- Upright in a vacuum coating chamber. One copy carries a tilting sample holder and a baffle's clamp, the other only a clamp.
- Heights count from the top of the foot it stands on: a flat 15.5 mm across with an M6 thread 10 mm deep, whose end is vented by a 2 mm hole in the foot's side.
- From 0 to 19 mm: the clamp, with a bore of 11.2 mm and an M4 set screw.
- From 44 to 70 mm: the holder's housing, with a bore of 11.2 mm and an M6 set screw. Both are turned to their angle by hand before they are tightened.
- A carbon source hangs above, from about 130 mm.
- The holder's weight gives 0.34 N m. A hand adds up to 10 N downward, 153 mm from the axis. The sample, 113 mm from the post, should not sag visibly.
- Two per machine, 200 a year; 1e-6 mbar, with glow discharge and metal vapour.

Two fittings must slide on and be clamped at any angle, so the post is a plain round bar without flats or cross holes. Drawn 304 bar of 11.11 mm fits the 11.2 mm bores with 0.09 mm of play and needs no turning along its length. The lathe only cuts the stud and chamfers the top by 0.5 mm, so that the fittings start easily.

The stud is M6 and 8 mm long, with a relief at its root so that the shoulder seats flat on the foot. The worst moment there is 0.34 + 10 × 0.153 = 1.87 N m. About the shoulder's edge that pulls with 1,870 / 5.55 = 337 N, or 20 MPa in the 4.6 mm neck.

The holder's weight bends the post by 340 × 57 / (193,000 × 748) = 0.00013 rad, which lowers the sample by 0.015 mm.

The bar ends 93 mm above the shoulder, clear of the carbon source. It is passivated for the vacuum.

The model, in OpenSCAD:

```openscad
// Tripod post. The foot's top, from which the brief counts heights, lies at z = 50.

$fn = 96;

PITCH = 1;
STUD = 8;
STUD_D = 6;
TRIPOD_D = 11.11;
TRIPOD_TOP = 143;
TRIPOD_SHOULDER = 50;

// The relief and the chamfer of an outside thread.
relief_d = STUD_D - 1.4 * PITCH;
relief = max(2 * PITCH, 1.6);
thread_lead = 0.6 * PITCH;

lead_in = 0.5;
tip = TRIPOD_SHOULDER - STUD;

rotate_extrude()
    polygon([
        [0, tip],
        [STUD_D / 2 - thread_lead, tip],
        [STUD_D / 2, tip + thread_lead],
        [STUD_D / 2, TRIPOD_SHOULDER - relief],
        [relief_d / 2, TRIPOD_SHOULDER - relief],
        [relief_d / 2, TRIPOD_SHOULDER],
        [TRIPOD_D / 2, TRIPOD_SHOULDER],
        [TRIPOD_D / 2, TRIPOD_TOP - lead_in],
        [TRIPOD_D / 2 - lead_in, TRIPOD_TOP],
        [0, TRIPOD_TOP]
    ]);
```
